- Job: carry water up to a sprayer, feed a side valve and hold a swivelling spout.
- Datum: riser axis z crosses valve axis x.
- On z: 3/8 NPT male pipes from below and above; 10 mm clear between them.
- On x: cartridge Ø21.92. Face seal Ø20.5 at x = 19; outlets up and down at x = 26 to 30; O-ring for a 22 mm bore at x = 46 to 48.4; collar seat at x = 56. Two Ø3 pins on ±y at x = 53.8 reach radius 13. Nut M28 × 1 covers x = 48.3 to 58.
- Spout axis vertical at x = 34: bearing ring and O-rings for a 19 mm bore at z = 18.5 to 31.3; spigot foot z = 16.5; ring rests at z = 35; nut M24 × 1 seats at z = 22.
- Loads: 34.5 bar proof; 20.3 N·m from the spout; 5.8 N·m on the pins; 1.3 kN on the cartridge nut.
- Drinking water to 60 °C; on show.
- 8,000 a year.

The ports lie on three axes and water must pass round the cartridge, so I cast the rooms with a sand core in a metal die. The material is low-lead silicon brass C87850, polished and chromed.

The column is Ø26 round a 19 mm room, a 3.5 mm wall. A sloping 10 mm passage leads to the seat. Round the cartridge a 26 mm chamber runs from x = 23 to 43, and a 13 mm hole in its roof feeds the spout. The O-ring bore beyond the chamber is 22 mm.

The spout's thread relief leaves 1.75 mm round the 19 mm socket: 3.45 × 19 / 3.5 = 19 MPa at proof. Both seal bores open by 1 mm at the mouth to lead the O-rings in.

Two notches, 3.2 mm wide and 4 mm deep, take the pins; they end before the O-ring's track. The deck is crowned to a 200 mm radius so that it leaves the die.

CAD program (CadQuery, mm):

```python
"""Body."""

from math import cos, hypot, pi, sin
import cadquery as cq

LEAD = 0.8
RELIEF_W = 2
RELIEF = 1.5
NPT_MOUTH = 16.95
NPT_TAPER = 1 / 16
PORT_D, PORT_SINK, PORT_EDGE, PORT_CHAMFER = 19, 3, 0.5, 1.7
COLUMN_D, COLUMN_DROP, FOOT_R, THROAT_R = 26, 43, 3, 12
DECK_Z, DECK_R = 16, 1
DECK_CROWN = 200  # the deck is slightly crowned to leave the die
BRANCH = [(0, 12.5, 18.5, 50), (12, 14, 18.5, 38), (23, 16, 18, 27),  # oval sections: x, half width, depth, height
          (34, 17, 17.5, 22), (42, 16.5, 16.5, 18), (50, 15.5, 15.5, 15.5)]
SPOUT_X, BRANCH_END = 34, 48
BOSS_D, BOSS_Z, BOSS_R = 26, 22, 1.5
SWIVEL_THREAD, BOSS_TOP, SOCKET_D, SOCKET_Z = 24, 35, 19, 16
BONNET_THREAD, MOUTH_X, VALVE_BORE, SEAT_X = 28, 56, 22, 19
CHAMBER_D, CHAMBER_X, RISER_D, RISER_Z, CORE_R = 26, (23, 43), 19, (-30, 2), 2  # cored rooms
CROSSWAY, CROSS_DROP, WATERWAY = 10, 7, 13  # passages to the seat and to the spout
NOTCH_W, NOTCH_L = 3.2, 4  # for the locating pins

# section planes, with the axis of revolution along their local y
COLUMN_SECTION = cq.Plane.XZ()
SPOUT_SECTION = cq.Plane.XZ(origin=(SPOUT_X, 0, 0))
BONNET_SECTION = cq.Plane(origin=(0, 0, 0), xDir=(0, 1, 0), normal=(0, 0, -1))


def rod(d, z0, z1, x=0):
    return cq.Workplane("XY", origin=(x, 0, z0)).circle(d / 2).extrude(z1 - z0)


def turned(section, outside, inside=None):
    """A revolve about the section's y between two rising profiles of (diameter, y)."""
    corners = outside + (inside or [(0, outside[0][1]), (0, outside[-1][1])])[::-1]
    return (
        cq.Workplane(section)
        .polyline([(d / 2, z) for d, z in corners])
        .close()
        .revolve(360, (0, 0, 0), (0, 1, 0))
    )


def groove(section, d, z, width):
    return turned(section, [(2 * d, z), (2 * d, z + width)], [(d, z), (d, z + width)])


def add_rod(form, d, z0, z1, x, radius):
    """Join an upright rod to the form, with a fillet where they meet."""
    def meets(edge):
        box = edge.BoundingBox()
        on_rod = all(abs(hypot(p.x - x, p.y) - d / 2) < 0.01 for p in edge.positions([0, 0.25, 0.5, 0.75, 1]))
        return on_rod and box.zmin > z0 + 0.5 and box.zmax < z1 - 0.5

    return form.union(rod(d, z0, z1, x)).edges().filter(meets).fillet(radius)


def body_form():
    """The outside of the casting, before its ends are cut."""
    ovals = []
    for x, half, below, above in BRANCH:
        points = [(half * sin(a), (above if cos(a) > 0 else below) * cos(a)) for a in (k * pi / 8 for k in range(16))]
        ovals.append(cq.Workplane("YZ", origin=(x, 0, 0)).spline(points, periodic=True, makeWire=True).val())
    form = cq.Workplane(obj=cq.Solid.makeLoft(ovals))
    form = add_rod(form, COLUMN_D, -COLUMN_DROP, BRANCH[0][-1] + 2 * THROAT_R, 0, THROAT_R)
    crown = (
        cq.Workplane("YZ", origin=(-DECK_CROWN / 2, 0, DECK_Z - DECK_CROWN))
        .circle(DECK_CROWN)
        .extrude(DECK_CROWN)
    )
    form = form.intersect(crown).faces(">Z").edges().fillet(DECK_R)
    return add_rod(form, BOSS_D, 0, BOSS_Z, SPOUT_X, BOSS_R)


def waterways():
    """The rooms that the sand core leaves."""
    riser = rod(RISER_D, *RISER_Z).edges("%CIRCLE").fillet(CORE_R)
    chamber = (
        cq.Workplane("YZ", origin=(CHAMBER_X[0], 0, 0))
        .circle(CHAMBER_D / 2)
        .extrude(CHAMBER_X[1] - CHAMBER_X[0])
        .edges("%CIRCLE")
        .fillet(CORE_R)
    )
    crossway = (
        cq.Workplane(cq.Plane(origin=(0, 0, -CROSS_DROP), xDir=(0, 1, 0), normal=(SEAT_X, 0, CROSS_DROP)))
        .circle(CROSSWAY / 2)
        .extrude(SPOUT_X)
    )
    return riser.union(chamber).union(crossway).union(rod(WATERWAY, 0, BOSS_TOP, SPOUT_X))


def threaded_end(d, shoulder, tip):
    return [(d, shoulder), (d, tip - LEAD), (d - 2 * LEAD, tip)]


def seal_bore(d, floor, mouth):
    return [(d, floor), (d, mouth - 1.5), (d + 1, mouth)]


def pipe_thread(mouth, end):
    return [(NPT_MOUTH, mouth), (NPT_MOUTH - NPT_TAPER * abs(end - mouth), end)]


SWIVEL_END, SOCKET = threaded_end(SWIVEL_THREAD, BOSS_Z, BOSS_TOP), seal_bore(SOCKET_D, SOCKET_Z, BOSS_TOP)
BONNET_END = threaded_end(BONNET_THREAD, BRANCH_END, MOUTH_X)
VALVE_ROOM = seal_bore(VALVE_BORE, SEAT_X, MOUTH_X - NOTCH_L) + [(VALVE_BORE + 1, MOUTH_X)]  # the O-ring passes clear of the notches
RISER_THREAD, INLET_THREAD = pipe_thread(DECK_Z - PORT_SINK, RISER_Z[1] - CORE_R), pipe_thread(PORT_CHAMFER - COLUMN_DROP, RISER_Z[0] + CORE_R)
RISER_PORT = [(PORT_D + 4 * PORT_EDGE, DECK_Z + PORT_EDGE), (PORT_D, DECK_Z - PORT_EDGE), (PORT_D, DECK_Z - PORT_SINK), *RISER_THREAD]
INLET_PORT = [(PORT_D, -COLUMN_DROP), *INLET_THREAD]

beyond = cq.Workplane("YZ", origin=(BRANCH_END, 0, 0)).rect(4 * COLUMN_D, 4 * COLUMN_D).extrude(BRANCH_END)
body = body_form().cut(beyond).faces("<Z").edges().fillet(FOOT_R)

for section, end, room in ((SPOUT_SECTION, SWIVEL_END, SOCKET), (BONNET_SECTION, BONNET_END, VALVE_ROOM)):
    thread, shoulder = end[0]
    body = (
        body.union(turned(section, end))
        .cut(groove(section, thread - RELIEF, shoulder, RELIEF_W))
        .cut(turned(section, room))
    )

body = (
    body.cut(waterways())
    .cut(turned(COLUMN_SECTION, RISER_PORT[::-1]))
    .cut(turned(COLUMN_SECTION, INLET_PORT))
    .cut(cq.Workplane("XY", origin=(MOUTH_X, 0, 0)).box(2 * NOTCH_L, 2 * BONNET_THREAD, NOTCH_W))
)

result = body
```
